- Needed: a propeller that moves about 8 m³/h of pool water through a short round duct. Two sit on one motor shaft, one at each end, and both must push the same way; 40,000 a year.
- Shaft end: 6 mm across with a flat 2.2 from its centre, 12 mm long, behind it an 8 mm shoulder. A washer and M4 lock nut tighten against the far end of the 6 mm part.
- Duct: 53 mm bore at its narrowest over the propeller.
- Speed: 2,500 rpm in either direction.
- Torque: about 0.04 N m when blowing, up to 0.08 N m when churning behind a closed outlet.
- Water up to 36 °C, chlorinated, with fine dust.

At 2,500 rpm a pitch of 42 mm would carry water at 1.75 m/s without slip, or 12 m³/h through the blades' ring. That leaves a third for slip at the wanted 8 m³/h, still to be tested.

A screw keeps its hand when turned end for end, so one moulding serves both shaft ends. The diameter is 51 mm, which leaves 1 mm at the tips.

Each of the three blades covers 65°, so none overlaps the next and a two-plate mould can part along the blades. Round the hub the parting climbs inside each blade, then slopes down to the next one's low end. Above it the hub narrows by 1° toward the nut; below it, by 1° toward the 8 mm shoulder, from 12.6 mm across under the blades' high ends to 12.4 at its foot. A hub that narrowed toward the nut over its whole length would trap the steel under each high end by up to 0.11 mm a side, and one widest at the height of the high ends' undersides would trap the steel above the low ends by 0.07. Between the blades the two tapers meet in a step of at most 0.25 mm, which lies on the parting, so both plates draw off straight. The blades are about 2.4 mm thick at the root and 1.7 at the tip. In PBT-GF30 they keep their pitch wet; 0.08 N m is only about 1.5 N round the shaft on each, or some 4 N square to the blade.

The bore has a flat that takes the torque. The 13 mm hub is 11.9 long, so the nut clamps its washer on the metal and never squeezes the plastic.

The model, in build123d:

```python
"""Impeller."""

import math
from build123d import *

CUT, KEEP = Mode.SUBTRACT, Mode.INTERSECT
DRAFT = 0.7
IMPELLER_L = 12
STUB_D = 6
STUB_FLAT = 2.2
IMPELLER_R, BLADES, BLADE_TWIST, BLADE_RISE, BLADE_ROOT, BLADE_TIP = 25.5, 3, 65, 7.6, 1.5, 3.4  # a right-handed pitch of 42


def lean(height, angle=DRAFT):
    return abs(height) * math.tan(math.radians(angle))


def corners(points):
    """Each corner of an outline with the ways to its neighbours, its radius, and 1 if it is convex."""
    spots = [Vector(p[0], p[1]) for p in points]
    area = sum(a.cross(b).Z for a, b in zip(spots, spots[1:] + spots[:1]))
    for k, p in enumerate(points):
        back, on = (spots[k - 1] - spots[k]).normalized(), (spots[(k + 1) % len(spots)] - spots[k]).normalized()
        yield spots[k], back, on, p[2] if len(p) > 2 else 0, math.copysign(1, on.cross(back).Z * area), math.copysign(1, area)


def outline(points, plane=Plane.XY):
    """A sketch through corners (u, v), or (u, v, radius) where they are rounded."""
    ends, edges = [], []
    for spot, back, on, radius, _, turn in corners(points):
        half = math.radians(back.get_angle(on)) / 2
        a, b = (spot + way * radius / math.tan(half) for way in (back, on))
        ends.append((a, b))
        if radius:
            edges.append(Edge.make_three_point_arc(a, spot + (back + on).normalized() * (radius / math.sin(half) - radius), b))
    lines = [Edge.make_line(p[1], q[0]) for p, q in zip(ends, ends[1:] + ends[:1])]
    arcs = iter(edges)
    face = Face(Wire([e for p, line in zip(points, lines) for e in ([next(arcs), line] if len(p) > 2 and p[2] else [line])]))
    return plane * (face if face.normal_at().Z > 0 else -face)


def both(half):
    """An outline from its half at +u; a corner on the axis is left out."""
    side = [p for p in half if p[0]]
    return side + [(-p[0], *p[1:]) for p in reversed(side)]


def oblong(u0, u1, v0, v1, radius=0):
    return [(u0, v0, radius), (u1, v0, radius), (u1, v1, radius), (u0, v1, radius)]


def peg(d, start, end, at=(0, 0), draft=DRAFT, plane=Plane.XY):
    """A round boss or core pin, d across at start; it narrows toward end."""
    foot = Plane(plane.from_local_coords((*at, start)), x_dir=plane.x_dir, z_dir=plane.z_dir * math.copysign(1, end - start))
    if not draft:
        return Solid.make_cylinder(d / 2, abs(end - start), foot)
    return Solid.make_cone(d / 2, d / 2 - lean(end - start, draft), abs(end - start), foot)


def turned(points, angle=360):
    """A section (r, z) revolved about Z."""
    return Solid.revolve(outline(points, Plane.XZ), angle, Axis.Z)


IMPELLER_HUB = IMPELLER_L - 0.1  # the nut clamps its washer on the far end of the shaft's 6 mm part, and the flat drives the hub


def screwed(section):
    """A section across the impeller, carried along a blade's helix."""
    return Solid.make_loft([Pos(0, 0, 0.5 + BLADE_RISE * k / 8) * Rot(0, 0, BLADE_TWIST * k / 8) * section.outer_wire() for k in range(9)])


def blade_sector():
    """The angle that a blade covers: its edges end in a land."""
    return turned(oblong(4, IMPELLER_R + 3, 0, IMPELLER_L), BLADE_TWIST).rotate(Axis.Z, 90)


with BuildSketch() as section:
    add(outline(both([(BLADE_ROOT, 4.5), (BLADE_TIP, IMPELLER_R + 1)])))
    Circle(IMPELLER_R, mode=KEEP)
with BuildPart() as blade:
    add(screwed(section.sketch.face()))
    add(blade_sector(), mode=KEEP)
with BuildPart() as part:
    add(peg(13, 0, IMPELLER_HUB, draft=1))
    with PolarLocations(0, BLADES, 90 + BLADE_TWIST - 3):  # the mould's parting round the hub: its ridges and valleys lie inside the blades' ends
        add(Solid.extrude(outline([(-8, -1), (8, -1), (0, 7)], Plane.YZ.offset(2)), (6, 0, 0)), mode=CUT)
    add(peg(12.4, 0, 8, draft=-1))  # under the parting the hub narrows toward the shoulder
    with PolarLocations(0, BLADES):
        add(blade.part)
    with BuildSketch():
        Circle(STUB_D / 2 + 0.15)
        with Locations((0, STUB_FLAT + 0.15 + 2)):
            Rectangle(10, 4, mode=CUT)
    extrude(amount=IMPELLER_L - 2, taper=DRAFT, mode=CUT)
    add(peg(STUB_D + 0.3, IMPELLER_L - 2, IMPELLER_L, draft=0), mode=CUT)

result = part.part
```
